A farm robot has four places where a moving rod leaves its sealed body. Two are ends of a shaft that turns through 68 degrees; two are bumper rods that slide 30 mm. One bearing should serve all four and keep out dust and hose water.

Datum: the wall's outer face.

- Rod: 11.85 mm diameter, hard and smooth.
- Wall: 2 mm thick at the shaft, 3 mm at the bumper; hole 20.3 mm.
- Shaft ends: a swinging arm starts 15 mm outside the wall and should have little side play.
- Bumper rods: a plate on the rod rests 44.9 mm outside the wall. The bearing stops it after about 30 mm.
- Bumper rods: a clip on the rod rests against the bearing's inner end, 14 mm inside the datum, with 9 N.
- Side load: up to 85 N at the outer end.
- Grease is allowed. Yearly need: 600.

Both motions are short and the load is light: 85 N over 12 × 28 mm is 0.25 MPa on average. Acetal runs on a hard rod at that pressure and does not corrode in ammonia. At 600 a year I turn it from rod.

The body has an M20 × 1.5 thread for a gland lock nut inside, which suits both wall thicknesses. The thread stops 2.25 mm short of the flange, and the nut's own thread begins beyond that even on the 2 mm wall.

The flange is 30 mm across and 14.5 mm long. That leaves 0.5 mm to the arm and 30.4 mm of travel for the bumper's plate, and makes the bearing 28.5 mm long in all.

Two O-rings seal it. One lies in a groove in the bore, 9 mm out from the wall, and wipes the rod. The other lies in the flange's face, in a groove 1.15 mm deep for 1.5 mm cord. The 12.03 mm bore leaves 0.18 mm for small misalignment.

The model, in FreeCAD:

```python
"""Wall bush."""

import FreeCAD as App
import Part
from FreeCAD import Vector

LEAD_IN = 0.5
BUSH_THREAD = 20
BUSH_FLANGE_D = 30
BUSH_FLANGE = 14.5
BUSH_TAIL = 14
BUSH_BORE = 12.03
BUSH_GROOVE_D = 15.4
BUSH_GROOVE_W = 2.65
BUSH_GROOVE_Z = 9
FACE_GROOVE_W, FACE_GROOVE_DEEP, BUSH_RING_D = 2, 1.15, 24.5  # groove for an O-ring of 1.5 mm cord under a flange


def half_section(corners):
    """The half section of a round piece, from corners (radius, z)."""
    points = [Vector(r, 0, z) for r, z in corners]
    return Part.Face(Part.makePolygon(points + points[:1]))


def chamfered(corners, size=LEAD_IN):
    """A profile in which each corner that is marked by a third value is cut off at 45 degrees."""
    out = []
    for k, corner in enumerate(corners):
        here = Vector(corner[0], corner[1], 0)
        if len(corner) == 2:
            out.append(corner)
            continue
        for other in (corners[k - 1], corners[(k + 1) % len(corners)]):
            direction = Vector(other[0], other[1], 0) - here
            direction.normalize()
            point = here + direction * (size if corner[2] is True else corner[2])
            out.append((point.x, point.y))
    return out


def groove(diameter, z, width, inside=False):
    """The section of a ring groove whose floor has that diameter."""
    other = diameter / 2 + (-3 if inside else 3)
    return half_section([(diameter / 2, z), (other, z), (other, z + width), (diameter / 2, z + width)])


def face_groove(diameter):
    """The section of an O-ring's groove in the face z = 0, about its mean diameter."""
    return half_section([((diameter + s * FACE_GROOVE_W) / 2, z) for s, z in ((-1, 0), (1, 0), (1, FACE_GROOVE_DEEP), (-1, FACE_GROOVE_DEEP))])


def revolved(section):
    return section.revolve(Vector(0, 0, 0), Vector(0, 0, 1), 360)


BUSH_PROFILE = chamfered([(BUSH_BORE / 2, -BUSH_TAIL, True), (BUSH_THREAD / 2, -BUSH_TAIL, 1), (BUSH_THREAD / 2, 0), (BUSH_FLANGE_D / 2, 0, True), (BUSH_FLANGE_D / 2, BUSH_FLANGE, True), (BUSH_BORE / 2, BUSH_FLANGE, True)])

bush = revolved(half_section(BUSH_PROFILE))
bush = bush.cut(revolved(groove(BUSH_GROOVE_D, BUSH_GROOVE_Z, BUSH_GROOVE_W, inside=True)))
bush = bush.cut(revolved(face_groove(BUSH_RING_D)))

result = bush
Part.show(result)
```
